Frame of a small two-wheel classroom robot. Datum in mm: floor under the axle's middle, x forward, y left, z up.

- Gear motors: shafts x 0, z 32; outer faces y ±43, with 4 mm pegs at x 11.3, hooks at x 31; M3 bolts x 20.5, z 32 ± 8.75.
- Controller: four 15 mm standoffs with M3 studs, at (-19.2, -32.5), (8.8, -32.5), (-24.3, 19.5), (24, 18.3); board underside z 65.
- Servo: case 22.8 x 12.2, centred at x 57, passing upward; ear tops z 48.5, holes 27.8 apart.
- Caster: top face z 20; M3 screws at x 77.5, y ±20.
- Line-sensor carrier: M4 bolts at x 101, z 24, between faces y ±43.
- Cell holder: seat x -28; M3 screws at y 14.5 and -21.5, z 37. Its strap reaches x -53; guard it.
- Main switch: opening 13.5 x 8.5, left side, x 61, z 28.
- Button board: 18.5 x 15, on the deck, centred at (57.3, -28.4); its 2.5 mm cable tie passes through the deck at (52, -39) and (54, -18.2).
- Wires through the deck: the line sensors' down at (79.2, ±23.6), then up at (30, 0) with the servo's; the motors' up at (31.3, 17); the battery's up at (-4, 16.7).

Hand push 20 N. Under 120 g. 1,000 a year, without press tools.

The neighbours ask for two upright side faces, a level deck, a rear seat and a low front seat. One folded sheet gives them all. In 1.5 mm 5052 aluminium it weighs about 86 g; the same thickness of steel would be near 250 g.

- The blank is laser-cut and folded at 1.5 mm inside radius. Holes close to a fold are drilled afterwards, and the M3 holes tapped in a jig. Then it is tumbled and anodised.
- The deck's top is at z 50, so 15 mm standoffs put the board at 65 and the servo's ears lie against the underside.
- The rear left standoff's centre is 0.7 mm from the start of the rear fold. The deck runs on flat there as an 8 mm tongue, and the fold stops short of it.
- The front wall turns back as a flange at z 20 for the caster.
- The side walls run back to x -57 as fins, 4 mm past the strap. Forward they end in round ears for the M4 bolts.
- The rear wall tapers to clear the fins in the flat blank.

The part in CadQuery (millimetres):

```python
"""Chassis. x is forward, y left; z counts from the axle, 32 above the floor. Only AXLE_Z and HOLDER_Z count from the floor."""

import math
import cadquery as cq

SIDES = (-1, 1)  # right, left
TYRE_R = 32
AXLE_Z = TYRE_R
SHEET, BEND_R = 1.5, 1.5
FOLD = SHEET + BEND_R
CHASSIS_W, DECK, SILL, FRONT_X, REAR_X = 89, 18, -12, 85.5, -28
CORNER_RELIEF = 0.75
EAR_X, EAR_R, EAR_BORE, EAR_HOLE, EAR_CIRCLE_R, EAR_HOLES = 101, 12, 8, 4.2, 8, 8
FIN_X, FIN_TOP, FIN_BOTTOM, FIN_SLOPE, FIN_PITCH = -57, 24.2, -1, 24, 8
FIN_ROWS = (17.7, 10, 2.3)  # holes, slot, holes
FIN_HOLE_X, FIN_HOLE = -53.5, 4
L_SLOT, L_SLOT_W = ((59, 7), (71.3, 7), (71.3, 0)), 4
FLANGE_W, END_WALL_W, REAR_FLANGE_W = 15.5, 85, 46
REAR_TAPER_Z = 6
SIDE_RELIEFS = [(22.5, 44)]
FRONT_RELIEFS = [(-31.5, -15.3), (-6.6, 6.6), (15.3, 31.5)]
REAR_RELIEF = (-38, -33)
TONGUE_W, TONGUE_GAP = 8, 2  # the deck runs on flat under the rear left standoff; the fold and the wall keep clear of it
WIRE_HOLE_X, WIRE_HOLE = 30, 12.5
WIRE_SLOT_X, WIRE_SLOT_Y, WIRE_SLOT_L, WIRE_SLOT_W = 79.2, 23.6, 18.4, 3.4
MOTOR_SLOT = (31.3, 24.3, 23.4)  # x, y, length
CORNER_HOLES, CORNER_HOLE = [(71, s * 35) for s in SIDES], 10
ARROW_X, ARROW_Y, ARROW_L, ARROW_HEAD, ARROW_W = -13, 33.5, 14, 4.5, 2
DECK_SLOTS = [(56, -30, 13), (56, 30, 13), (31, -19, 11), (7, -17.6, 8.5), (-0.5, 0, 23), (-0.5, 16.7, 23)]  # x, y, length
DECK_SLOT_W = 3.2
DECK_BORES, DECK_BORE = [(62, -18), (-9, -18.5), (-9, 6), (-19, 11.7)], 6
SPARE_TAPS = [(80, -5), (80, 0), (80, 5), (72, -12.4), (72, 12.4), (68, -18.6), (68, 18.6), (43, 25.7), (31, -24.8), (24, -39.2), (-1, -18.5), (-1, 6), (-22, -38.5)]
FACE_HOLES = [(24, 10.5, 4), (24, -6, 4), (8, 11.2, 3.2)]  # y to each side, z, diameter
SMILE, SMILE_W = ((9, 3.2), (16, 2.2), (23, 3.8)), 1.8
FLANGE_HOLE_YS, FLANGE_HOLE = (8, 32), 4.2
M3 = 3
M3_CLEAR = 3.4
WALL_Y = CHASSIS_W / 2
MOTOR_BOLT_X = 20.5
MOTOR_BOLT_PITCH = 17.5
PEG_X = 11.25
HOOK_X = 31
SERVO_L = 22.8
SERVO_HOLE_PITCH = 27.8
SERVO_AXIS = 6.1
SERVO_MID = SERVO_L / 2 - SERVO_AXIS
PAN_X = 51.7
WINDOW_L, WINDOW_W = 23.6, 12.8
CASTER_X = 77.5
CASTER_HOLE_Y = 20
TIE_HOLE = 3.2
BUTTON_TIE_HOLES = [(52, -39), (54, -18.2)]
HOLDER_HOLES = [(s * 18, 0) for s in SIDES]
HOLDER_Y, HOLDER_Z = -3.5, 37  # its leads leave between its left end and the fin
ROCKER_AT, ROCKER_CUT = (61, -4), (13.5, 8.5)


def uno(u, v):
    """A point of the Arduino Uno R3 drawing (u from the USB end, v from the power side) on the robot, where the board lies crosswise."""
    return round(v - 26.8, 2), round(33.5 - u, 2)


UNO_HOLES = [uno(66.04, 7.62), uno(66.04, 35.56), uno(13.97, 2.54), uno(15.24, 50.8)]
DECK_BACK, DECK_FRONT, DECK_SIDE = REAR_X + FOLD, FRONT_X - FOLD, WALL_Y - FOLD  # where the folds begin
WALL_TOP, WALL_BOTTOM = DECK - FOLD, SILL + FOLD
DECK_TAPS = UNO_HOLES + SPARE_TAPS
DECK_DRILLS = [(CORNER_HOLES, CORNER_HOLE), (BUTTON_TIE_HOLES, TIE_HOLE)]  # drilled after folding; all but the last lie too near a fold to be cut in the flat
REAR_TAPS = [(HOLDER_Y - along, HOLDER_Z - AXLE_Z + up) for along, up in HOLDER_HOLES]
CASTER_TAPS = [(CASTER_X, s * CASTER_HOLE_Y) for s in SIDES]
TONGUE_Y = UNO_HOLES[2][1]


def between(start, end, reliefs):
    """The stretches of a fold that its relief slots leave."""
    ends = [start + CORNER_RELIEF, *(v for slot in reliefs for v in slot), end - CORNER_RELIEF]
    return list(zip(ends[::2], ends[1::2]))


SIDE_FOLDS = between(DECK_BACK, DECK_FRONT, SIDE_RELIEFS)
FRONT_FOLDS = between(-DECK_SIDE, DECK_SIDE, FRONT_RELIEFS)
REAR_FOLDS = between(-DECK_SIDE, TONGUE_Y - TONGUE_W / 2 - TONGUE_GAP, [REAR_RELIEF])


def deck_plate():
    """The flat of the deck, without its drilled holes."""
    bottom, servo_x = DECK - SHEET, PAN_X + SERVO_MID
    tongue = (
        cq.Workplane("XY", origin=(DECK_BACK, TONGUE_Y, bottom))
        .box(2 * FOLD, TONGUE_W, SHEET, centered=(True, True, False))
        .edges("|Z").fillet(1.5)
    )
    window = (  # window for a 9 g servo
        cq.Workplane("XY", origin=(servo_x, 0, bottom))
        .box(WINDOW_L, WINDOW_W, SHEET, centered=(True, True, False))
        .edges("|Z").fillet(0.4)
    )
    deck = (
        cq.Workplane("XY", origin=(0, 0, bottom))
        .moveTo((DECK_BACK + DECK_FRONT) / 2, 0)
        .rect(DECK_FRONT - DECK_BACK, 2 * DECK_SIDE)
        .extrude(SHEET)
        .pushPoints([(x, s * DECK_SIDE) for x in (DECK_BACK, DECK_FRONT) for s in SIDES])
        .circle(CORNER_RELIEF).cutBlind(SHEET)
        .union(tongue)
        .cut(window)
        .moveTo(servo_x, 0).slot2D(SERVO_HOLE_PITCH + 2.4, 2.4).cutBlind(SHEET)
        .moveTo(servo_x + 5.4, 4.5).circle(3.6).cutBlind(SHEET)  # a notch for a lead
        .moveTo(WIRE_HOLE_X, 0).circle(WIRE_HOLE / 2).cutBlind(SHEET)
        .pushPoints([(WIRE_SLOT_X, s * WIRE_SLOT_Y) for s in SIDES])
        .slot2D(WIRE_SLOT_L, WIRE_SLOT_W, 90).cutBlind(SHEET)
        .moveTo(*MOTOR_SLOT[:2]).slot2D(MOTOR_SLOT[2], DECK_SLOT_W, 90).cutBlind(SHEET)
    )
    for x, y, length in DECK_SLOTS:
        deck = deck.moveTo(x, y).slot2D(length, DECK_SLOT_W).cutBlind(SHEET)
    deck = deck.pushPoints(DECK_BORES).circle(DECK_BORE / 2).cutBlind(SHEET)
    neck, half = ARROW_L - ARROW_HEAD, ARROW_W / 2
    arrow = [(0, -half), (neck, -half), (neck, -ARROW_W), (ARROW_L, 0), (neck, ARROW_W), (neck, half), (0, half)]
    for s in SIDES:
        deck = deck.polyline([(ARROW_X + x, s * ARROW_Y + y) for x, y in arrow]).close().cutBlind(SHEET)
    return deck


def side_wall(side):
    """A side wall, with its ear and fin."""
    back, front, run = SIDE_FOLDS[0][0], SIDE_FOLDS[-1][1], 1 / math.tan(math.radians(FIN_SLOPE))
    inward = side * SHEET
    slope = math.radians(FIN_SLOPE)

    def fin_point(k, z):
        """Place k of the fin's row that starts at height z."""
        return FIN_HOLE_X + k * FIN_PITCH * math.cos(slope), z - k * FIN_PITCH * math.sin(slope)

    (x0, z0), (x1, _), (_, z1) = L_SLOT
    r = L_SLOT_W / 2
    d = r * math.sqrt(0.5)
    wall = (
        cq.Workplane("XZ", origin=(0, side * WALL_Y, 0))
        .polyline([
            (EAR_X, EAR_R), (front, EAR_R), (front, WALL_TOP), (back, WALL_TOP), (back, EAR_R),
            (FIN_X + (FIN_TOP - EAR_R) * run, EAR_R), (FIN_X, FIN_TOP), (FIN_X, FIN_BOTTOM),
            (FIN_X + (FIN_BOTTOM - SILL) * run, SILL), (EAR_X, SILL),
        ])
        .threePointArc((EAR_X + EAR_R, 0), (EAR_X, EAR_R))
        .close()
        .extrude(inward)
        .edges("|Y and <X").fillet(2.2)
        .edges("|Y")
        .filter(lambda e: abs(e.Center().z - EAR_R) < 0.01 and min(abs(e.Center().x - back), abs(e.Center().x - front)) < 0.01)
        .fillet(SHEET / 2)
        .center(EAR_X, 0).circle(EAR_BORE / 2).cutBlind(inward)
        .polarArray(EAR_CIRCLE_R, 0, 360, EAR_HOLES).circle(EAR_HOLE / 2).cutBlind(inward)
        .center(-EAR_X, 0)
        .pushPoints([fin_point(k, z) for z in FIN_ROWS[::2] for k in range(3)])
        .circle(FIN_HOLE / 2).cutBlind(inward)
        .moveTo(*fin_point(1, FIN_ROWS[1]))
        .slot2D(2 * FIN_PITCH + FIN_HOLE, FIN_HOLE, -FIN_SLOPE).cutBlind(inward)
        .moveTo(x0, z0 + r)
        .lineTo(x1, z0 + r)
        .threePointArc((x1 + d, z0 + d), (x1 + r, z0))
        .lineTo(x1 + r, z1)
        .threePointArc((x1, z1 - r), (x1 - r, z1))
        .lineTo(x1 - r, z0 - r)
        .lineTo(x0, z0 - r)
        .threePointArc((x0 - r, z0), (x0, z0 + r))
        .close()
        .cutBlind(inward)
        .moveTo(0, 0).circle(4).cutBlind(inward)  # for a TT gear motor: shaft, peg, screws and strap hook
        .moveTo(PEG_X, 0).circle(2.25).cutBlind(inward)
        .pushPoints([(MOTOR_BOLT_X, s * MOTOR_BOLT_PITCH / 2) for s in SIDES])
        .circle(M3_CLEAR / 2).cutBlind(inward)
        .moveTo(HOOK_X, 0).slot2D(7, 4.6).cutBlind(inward)
    )
    if side > 0:
        wall = wall.moveTo(*ROCKER_AT).rect(*ROCKER_CUT).cutBlind(inward)  # for the main switch
    return wall


def front_wall():
    """The front wall, without its drilled holes."""
    top, half = FRONT_FOLDS[-1][1], END_WALL_W / 2
    wall = (
        cq.Workplane("YZ", origin=(FRONT_X - SHEET, 0, 0))
        .polyline([(-top, WALL_TOP), (-half, EAR_R), (-half, WALL_BOTTOM), (half, WALL_BOTTOM), (half, EAR_R), (top, WALL_TOP)])
        .close()
        .extrude(SHEET)
    )
    points = [cq.Vector(y, z) for y, z in SMILE]
    arc = cq.Edge.makeThreePointArc(*points)
    centre, r = arc.arcCenter(), SMILE_W / 2
    outer = [p + (p - centre).normalized() * r for p in points]
    inner = [p - (p - centre).normalized() * r for p in points]
    start, end = points[0] - arc.tangentAt(0) * r, points[2] + arc.tangentAt(1) * r
    for s in SIDES:
        o0, o1, o2, e, i2, i1, i0, b = [(s * p.x, p.y) for p in (*outer, end, *inner[::-1], start)]
        wall = (
            wall.moveTo(*o0)
            .threePointArc(o1, o2)
            .threePointArc(e, i2)
            .threePointArc(i1, i0)
            .threePointArc(b, o0)
            .close()
            .cutBlind(SHEET)
        )
    return wall


def rear_wall():
    """The rear wall; it tapers so that it clears the fins in the blank"""
    right, left, foot, step = REAR_FOLDS[0][0], REAR_FOLDS[-1][1], REAR_FLANGE_W / 2, WALL_TOP - TONGUE_GAP
    return (
        cq.Workplane("YZ", origin=(REAR_X, 0, 0))
        .polyline([
            (right, WALL_TOP), (right, REAR_TAPER_Z), (-foot, WALL_BOTTOM + 3), (-foot, WALL_BOTTOM),
            (foot, WALL_BOTTOM), (foot, step), (left, step), (left, WALL_TOP),
        ])
        .close()
        .extrude(SHEET)
        .edges("|X").filter(lambda e: abs(e.Center().z - step) < 0.01).fillet(1)
    )


def flange_plate(root, way, width, hole_ys):
    """A flange that turns inward from the fold at root"""
    reach = FLANGE_W - FOLD
    return (
        cq.Workplane("XY", origin=(0, 0, SILL))
        .moveTo(root + way * reach / 2, 0)
        .rect(reach, width)
        .extrude(SHEET)
        .edges("|Z and <X" if way < 0 else "|Z and >X").fillet(3)
        .pushPoints([(root + way * 5.5, s * y) for y in hole_ys for s in SIDES])
        .circle(FLANGE_HOLE / 2).cutBlind(SHEET)
    )


def fold_section(workplane, x, y, across, up):
    """The section of a fold about its centre, in the quarter that the two signs give."""
    d = math.sqrt(0.5)
    return (
        workplane.moveTo(x + across * BEND_R, y)
        .lineTo(x + across * FOLD, y)
        .threePointArc((x + across * FOLD * d, y + up * FOLD * d), (x, y + up * FOLD))
        .lineTo(x, y + up * BEND_R)
        .threePointArc((x + across * BEND_R * d, y + up * BEND_R * d), (x + across * BEND_R, y))
        .close()
    )


front_flange = flange_plate(DECK_FRONT, -1, END_WALL_W, FLANGE_HOLE_YS)
rear_flange = flange_plate(DECK_BACK, 1, REAR_FLANGE_W, FLANGE_HOLE_YS[:1])

chassis = deck_plate()
for s in SIDES:
    for x0, x1 in SIDE_FOLDS:
        section = fold_section(cq.Workplane("YZ", origin=(x0, 0, 0)), s * DECK_SIDE, WALL_TOP, s, 1)
        chassis = chassis.union(section.extrude(x1 - x0))
    chassis = chassis.union(side_wall(s))
for way, root, wall, spans, width, flange in (
    (1, DECK_FRONT, front_wall(), FRONT_FOLDS, END_WALL_W, front_flange),
    (-1, DECK_BACK, rear_wall(), REAR_FOLDS, REAR_FLANGE_W, rear_flange),
):
    for y0, y1 in spans:
        section = fold_section(cq.Workplane("XZ", origin=(0, y1, 0)), root, WALL_TOP, way, 1)
        chassis = chassis.union(section.extrude(y1 - y0))
    chassis = chassis.union(wall)
    section = fold_section(cq.Workplane("XZ"), root, WALL_BOTTOM, way, -1)
    chassis = chassis.union(section.extrude(width / 2, both=True))
    chassis = chassis.union(flange)

for places, d in [(DECK_TAPS, M3), *DECK_DRILLS]:
    chassis = chassis.cut(cq.Workplane("XY", origin=(0, 0, DECK)).pushPoints(places).circle(d / 2).extrude(-(SHEET + 0.5)))
chassis = chassis.cut(cq.Workplane("YZ", origin=(REAR_X, 0, 0)).pushPoints(REAR_TAPS).circle(M3 / 2).extrude(SHEET + 0.5))
chassis = chassis.cut(cq.Workplane("XY", origin=(0, 0, SILL)).pushPoints(CASTER_TAPS).circle(M3 / 2).extrude(SHEET + 0.5))
for y, z, d in FACE_HOLES:
    chassis = chassis.cut(
        cq.Workplane("YZ", origin=(FRONT_X, 0, 0)).pushPoints([(s * y, z) for s in SIDES]).circle(d / 2).extrude(-(SHEET + 0.5))
    )

result = chassis
```
